This gear pushes a trolley along a straight rack of module 3, 20° pressure angle and 30 mm face width. The shaft is 25 mm in diameter, with its axis 31.5 mm above the rack's pitch line and an 8 x 7 x 32 mm parallel key sunk 4 mm into it. The shaft ends 9 mm outside the rack's middle plane, and a bearing's housing begins 36 mm inside that plane. In the worst case one gear takes the whole drive force of 1,570 N, in both directions. It runs in a dry hall, and 60 are made a year.

A pitch radius of 31.5 mm at module 3 means 21 teeth, enough to avoid undercutting. The teeth are 18 mm wide on a 30 mm rack, so they still bear fully with the gear 6 mm off centre either way. The shaft leaves room for that: the housing's foot lies 23.5 mm from the axis, so the hub, 22.5 mm in radius, passes it and meets the bearing's inner ring only after 10 mm. Tooth bending is 1,570 / (18 x 3 x 0.33) = 88 MPa, which C45 takes without hardening.

A hub 45 mm across and 22 long stands on the inner side. It gives the key its length and leaves room for an M6 set screw, placed a quarter turn from the keyway. Over the keyway the hub still has 6.7 mm of wall.

The blank is turned, the teeth hobbed, the keyway broached and the whole blackened against rust. The tooth gaps are cut 0.2 mm wider than half the pitch, for backlash.

CAD program (build123d, mm):

```python
"""Pinion."""

import math
from build123d import *

X = Vector(1, 0, 0)
Y = Vector(0, 1, 0)
KEYS = {25: (8, 7, 4), 40: (12, 8, 5)}  # DIN 6885 by shaft: width, height, depth in the shaft
BORE_PLAY = 0.02  # an H7 bore on an h7 shaft
LEAD_IN = 1
MODULE, PINION_TEETH, BACKLASH, PINION_W, PINION_HUB = 3, 21, 0.2, 18, (45, 22)
PINION_R, RACK_PITCH = MODULE * PINION_TEETH / 2, MODULE * math.pi
PINION_D = 25
CUT, STANDING = Mode.SUBTRACT, (Align.CENTER, Align.CENTER, Align.MIN)


def span(size, middle=0):
    return (middle - size / 2, middle + size / 2)


def facing(spot, way):
    return Plane(spot, z_dir=way).location


def block(xs, ys, zs, mode=Mode.ADD):
    with Locations((min(xs), min(ys), min(zs))):
        Box(*(abs(b - a) for a, b in (xs, ys, zs)), align=(Align.MIN,) * 3, mode=mode)


def bosses(d, length, way, spots, mode=Mode.ADD):
    with Locations(*[facing(spot, way) for spot in spots]):
        Cylinder(d / 2, length, align=STANDING, mode=mode)


def holes(d, depth, way, spots):
    bosses(d, depth, way, spots, CUT)


def outline(points, radius=0):
    with BuildSketch() as sketch:
        Polygon(*points, align=None)
        if radius:
            fillet(sketch.vertices(), radius)
    return sketch.sketch


def turned(profile, axis=Axis.Z):
    """Revolves (along, radius) points about X or Z."""
    revolve(outline(profile) if axis == Axis.X else Plane.ZX * outline(profile), axis)


def stepped(steps, bore=0, edge=LEAD_IN):
    """The profile of (diameter, from, to) steps, its two ends chamfered."""
    points = [(along, d / 2) for d, *ends in steps for along in ends]
    (a, ra), (b, rb) = points[0], points[-1]
    return [(a, bore / 2), (a, ra - edge), (a + edge, ra), *points[1:-1], (b - edge, rb), (b, rb - edge), (b, bore / 2)]


def hub_bore(d, xs, outer, screw, keyed=True):
    """A bore along X with its keyway on top and a set screw (size, x) toward +Y."""
    wide, high, deep = KEYS[d]
    holes(d + BORE_PLAY, xs[1] - xs[0], X, [(xs[0], 0, 0)])
    if keyed:
        block(xs, span(wide), (0, d / 2 + high - deep + 0.3), CUT)
    holes(screw[0], outer / 2, Y, [(screw[1], 0, 0)])


PINION_SCREW = (6, -(PINION_W + PINION_HUB[1]) / 2)
PINION_STEPS = [(PINION_HUB[0], -PINION_W / 2 - PINION_HUB[1], -PINION_W / 2), (2 * (PINION_R + MODULE), *span(PINION_W))]

pressure = math.radians(20)
base, root, tip = PINION_R * math.cos(pressure), PINION_R - 1.25 * MODULE, PINION_R + MODULE + 0.5

def flank(r):
    roll = math.acos(min(base / r, 1))
    half = (RACK_PITCH / 2 + BACKLASH) / (2 * PINION_R) + math.tan(roll) - roll - math.tan(pressure) + pressure
    return r * math.cos(half), r * math.sin(half)

points = [flank(base + (tip - base) * k / 5) for k in range(6)]
with BuildSketch() as gap:
    with BuildLine():
        Spline(*points)
        Polyline(points[0], flank(root), (root, 0))
        Line(points[-1], (points[-1][0], 0))
        mirror(about=Plane.XZ)
    make_face()
with BuildPart() as part:
    turned(stepped(PINION_STEPS, edge=0.5), Axis.X)
    with BuildSketch(Plane.YZ):
        with PolarLocations(0, PINION_TEETH, 90):
            add(gap.sketch)
    extrude(amount=PINION_W / 2, both=True, mode=CUT)
    hub_bore(PINION_D, (PINION_STEPS[0][1], PINION_W / 2), PINION_HUB[0], PINION_SCREW)

result = part.part
```
